This is the last wheel in a right-angle gearbox, and it turns the output shaft at about 36 rpm. We need 3,000 a year.

- Mating pinion: 12 teeth, normal module 2, pressure angle 20°, 11° left-hand helix, profile shift +0.3, on a centre distance of 66.217 mm.
- Shaft: seat ground to 42.06 mm, with a slip-fit pilot of 41.96 at the entry end and a 12 x 8 x 28 mm key standing 3 mm proud. The wheel is pressed against a 48 mm collar.
- Measured from the collar, the pinion's teeth run from 5.5 mm behind it to 36.5 mm in front. The housing wall is at 42.5 mm, but at 36.5 mm for anything that reaches more than 38 mm behind the axis. A spacer fills the gap to the bearing.
- The housing is 60 mm from the axis above and behind.
- Torque: 190 Nm continuous, 400 Nm at starts and jams, both directions.
- Splash oil. Teeth cannot be ground after hardening.

Centre distance and module call for 65 teeth in the pair, so this wheel has 53, with a right-hand 11° helix and a shift of -0.3 to balance the pinion's. Its tip diameter is 110.8 mm, which leaves 4.6 mm to the housing.

At 400 Nm the tooth force is 400/0.054 = 7,410 N. A 35 mm face spreads that to 212 N/mm, and the pinion still overlaps it at both ends. Flanks that loaded need a hard case, so the wheel is 16MnCr5, hobbed, broached and carburised. The bore is ground afterwards to 42 mm.

The 0.06 mm of interference gives about 124 MPa on the seat. At a friction of 0.12 over some 25 mm, that holds more than 900 Nm, so the key is a safeguard. The body is a plain disc, with 26 mm of steel between keyway and tooth roots. Bore chamfers of 0.8 mm start it on the pilot. Each tooth is 0.08 mm thin for backlash.

CAD program (build123d, mm):

```python
"""Output wheel. z = 0 is the middle of its width; the face at z = 17.5 meets the collar."""

from math import acos, atan, cos, degrees, pi, radians, sin, tan
from build123d import *

CORNER = 0.8
OUTPUT_WHEEL = dict(module=2, teeth=53, shift=-0.3, helix=11, width=35)
PRESSURE_ANGLE, BACKLASH = 20, 0.08  # backlash: taken off each tooth


def pitch_radius(gear):
    return gear["module"] * gear["teeth"] / cos(radians(gear["helix"])) / 2


def tip_radius(gear):
    return pitch_radius(gear) + gear["module"] * (1 + gear["shift"])


KEY12 = (12, 8, 28, 5, 3.3)
OUTPUT_SEAT = 42


def polar(radius, angle):
    return radius * cos(angle), radius * sin(angle)


def turned(profile, radius=0):
    """The solid of a closed profile of (radius, z) about Z."""
    with BuildPart(mode=Mode.PRIVATE) as part:
        with BuildSketch(Plane.XZ) as sketch:
            Polygon(*profile, align=None)
            if radius:
                fillet(sketch.vertices().filter_by(lambda v: v.X > 0), radius)
        revolve(axis=Axis.Z)
    return part.part


def hub_keyway(bore, key):
    return Pos(0, -key[0] / 2, -50) * Solid.make_box(bore / 2 + key[4], key[0], 100)


def helical_teeth(gear):
    """An involute helical gear about z = 0, where a tooth points along +X."""
    module, teeth, helix = gear["module"], gear["teeth"], radians(gear["helix"])
    pitch, tip = pitch_radius(gear), tip_radius(gear)
    root, pressure = tip - 2.25 * module, atan(tan(radians(PRESSURE_ANGLE)) / cos(helix))
    base = pitch * cos(pressure)
    at_pitch = (pi / 2 + 2 * gear["shift"] * tan(radians(PRESSURE_ANGLE))) / teeth - BACKLASH / 2 / pitch

    def half_tooth(r):
        roll = acos(min(base / r, 1))
        return at_pitch + tan(pressure) - pressure - tan(roll) + roll

    low = root + 0.3 * module
    flank = [(root, half_tooth(low) + 0.22 * module / root)] + [(r, half_tooth(r)) for r in (low + (tip - low) * k / 4 for k in range(5))]
    twist = gear["width"] * tan(helix) / pitch
    with BuildLine(mode=Mode.PRIVATE) as tooth:
        rising = Spline([polar(r, -a) for r, a in flank])
        falling = Spline([polar(r, a) for r, a in flank])
        ThreePointArc(rising @ 1, (tip, 0), falling @ 1)
        Line(falling @ 0, polar(root, 2 * pi / teeth - flank[0][1]))
    edges = [edge.rotate(Axis.Z, 360 * k / teeth - degrees(twist) / 2) for k in range(teeth) for edge in tooth.edges()]
    face = Pos(0, 0, -gear["width"] / 2) * Face(Wire(edges))
    return Solid.extrude_linear_with_rotation(face, (0, 0, -gear["width"] / 2), (0, 0, gear["width"]), degrees(twist))


def keyed_bore(bore, key, start, end):
    """A hub's bore with its two chamfers, and its keyway."""
    r = bore / 2
    return [turned([(0, start), (r + CORNER, start), (r, start + CORNER), (r, end - CORNER), (r + CORNER, end), (0, end)]), hub_keyway(bore, key)]


half = OUTPUT_WHEEL["width"] / 2
with BuildPart() as part:
    add(helical_teeth(OUTPUT_WHEEL))
    add(keyed_bore(OUTPUT_SEAT, KEY12, -half, half), mode=Mode.SUBTRACT)

result = part.part
```
